Design the tail section of the robot's skirt. Origin: the floor under the drive axle; x left, y toward the tail.

- It continues the side skirts, which end at y = 213.5. They are 550 mm wide at their hem (z = 40), lean in 3 degrees, and turn into a flat shoulder at z = 174 with a 14 mm edge radius.
- Two steel stays, 30 mm wide at x = ±140, back the wall. Their faces lie at y = 332 at z = 40, leaning in 3 degrees.
- Three mounting blocks, 30 mm wide, will be glued inside at x = -190, 0 and 190, z = 129 to 149.
- Inside the shoulder stand a core (x = ±208, to y = 266) and a scanner of 44 mm radius at (207, 246), whose top is at z = 212. Up to z = 169.5 the scanner's body is wider, about 52 mm in radius, and reaches x = 259.4. The housing starts at z = 224.
- A brake handle with a 50 × 10 mm bar sits at x = -60, z = 90, just inside the wall. Gloved fingers pull it and give it a quarter turn.

It lifts off by hand, gets knocked and is wiped with disinfectant daily. 400 a year.

At 400 a year a large, shallow shell suits thermoforming, and the 3-degree walls already release from the form. ABS 3 mm thick fills the space out to y = 335 and rests on the two stays, which take the knocks. Paint protects it from disinfectant. The tail corners have a 65 mm radius, so the sheet doesn't thin sharply there.

The shoulder's inner edge is routed 1.5 mm clear of core and scanner. It hooks slightly round the scanner, so the skirt must rise before it moves aft. Lifted 43 mm, the shoulder's underside is at 214, above the scanner's 212, and its top at 217, below the housing.

The scanner's wider body reaches up into the shoulder's bend. Inside a plain bend its top edge would have only 0.4 mm of air, less than a formed sheet can be trusted to keep. So the inside of that bend is routed 1 mm deeper from y = 226 to 266, which leaves 1.4 mm of air and 2 mm of wall.

The hand slot is 120 × 60 mm with 15 mm corners, centred on the handle. With the bar turned upright, 5 mm stay free above and below, and the width leaves room for gloves. The slot ends at z = 120, 9 mm below the glued blocks. The forward edge stops at y = 216.5, which leaves a 3 mm seam.

The model, in FreeCAD:

```python
"""Rear skirt."""

import math
import FreeCAD as App
import Part
from FreeCAD import Vector

DRAFT, SEAM = 3, 1.5
SKIRT_HALF, SKIRT_TAIL, SKIRT_TAIL_R = 275, 335, 65
SKIRT_Z, SKIRT_TOP, SKIRT_EDGE, SKIRT_SEAM_Y = 40, 174, 14, 215
SKIRT_WALL = 3
RELIEF_Y, RELIEF_DEEP = (226, 266), 1  # routed inside the shoulder's bend, beside the scanner's body
RELEASE_AT, HAND_SLOT = (-60, 90), (120, 60, 15)  # in the rear skirt: room for gloved fingers and for the release handle's quarter turn
ROUTER_R = 3.5  # inside corners of routed edges
CORE_HALF = 208
CORE_LONG = 277
CORE_MID_Y = -11
SCANNER_AT, SCANNER_R = (207, 246), 44


def tan(degrees):
    return math.tan(math.radians(degrees))


def plan(inset, z):
    """The skirt's outline behind the seam, drawn in by inset at height z."""
    front = SKIRT_SEAM_Y + SEAM
    x, y = SKIRT_HALF - inset, SKIRT_TAIL - inset
    cx, cy = SKIRT_HALF - SKIRT_TAIL_R, SKIRT_TAIL - SKIRT_TAIL_R
    d = (SKIRT_TAIL_R - inset) * math.sqrt(0.5)
    a, b = Vector(x, front, z), Vector(x, cy, z)
    c, e = Vector(cx, y, z), Vector(-cx, y, z)
    f, g = Vector(-x, cy, z), Vector(-x, front, z)
    return Part.Wire([
        Part.LineSegment(a, b).toShape(),
        Part.Arc(b, Vector(cx + d, cy + d, z), c).toShape(),
        Part.LineSegment(c, e).toShape(),
        Part.Arc(e, Vector(-cx - d, cy + d, z), f).toShape(),
        Part.LineSegment(f, g).toShape(),
        Part.LineSegment(g, a).toShape(),
    ])


def skirt_body(inset):
    top = SKIRT_TOP - inset
    body = Part.makeLoft([plan(inset, SKIRT_Z), plan(inset + (top - SKIRT_Z) * tan(DRAFT), top)], True, True)
    edges = [e for e in body.Edges
             if e.CenterOfMass.z > top - 0.01 and e.CenterOfMass.y > SKIRT_SEAM_Y + SEAM + 0.01]
    return body.makeFillet(SKIRT_EDGE - inset, edges)


def skirt_opening():
    """The inner edge of the skirt's shoulder, round the core's tail end and the scanner at (207, 246)."""
    half, long = CORE_HALF + SEAM, CORE_LONG + SEAM
    core = Part.makeBox(2 * half, 2 * long, 200, Vector(-half, CORE_MID_Y - long, 0))
    core = core.makeFillet(ROUTER_R, [e for e in core.Edges if abs(e.Length - 200) < 0.001])
    scanner = Part.makeCylinder(SCANNER_R + SEAM, 200, Vector(*SCANNER_AT, 0))
    return core.fuse(scanner).removeSplitter()


skirt = skirt_body(0).cut(skirt_body(SKIRT_WALL)).cut(skirt_opening())

width, height, corner_r = HAND_SLOT
slot = Part.makeBox(width, 400, height, Vector(RELEASE_AT[0] - width / 2, 0, RELEASE_AT[1] - height / 2))
slot = slot.makeFillet(corner_r, [e for e in slot.Edges if abs(e.Length - 400) < 0.001])
skirt = skirt.cut(slot)

# The relief runs round the same axis as the bend
bend_r, bend_z = SKIRT_EDGE - SKIRT_WALL, SKIRT_TOP - SKIRT_EDGE
bend_x = SKIRT_HALF - SKIRT_WALL - (bend_z - SKIRT_Z) * tan(DRAFT) - bend_r / math.cos(math.radians(DRAFT))
relief = Part.makeCylinder(bend_r + RELIEF_DEEP, RELIEF_Y[1] - RELIEF_Y[0],
                           Vector(bend_x, RELIEF_Y[0], bend_z), Vector(0, 1, 0))
skirt = skirt.cut(relief)

result = skirt.removeSplitter()
Part.show(result)
```
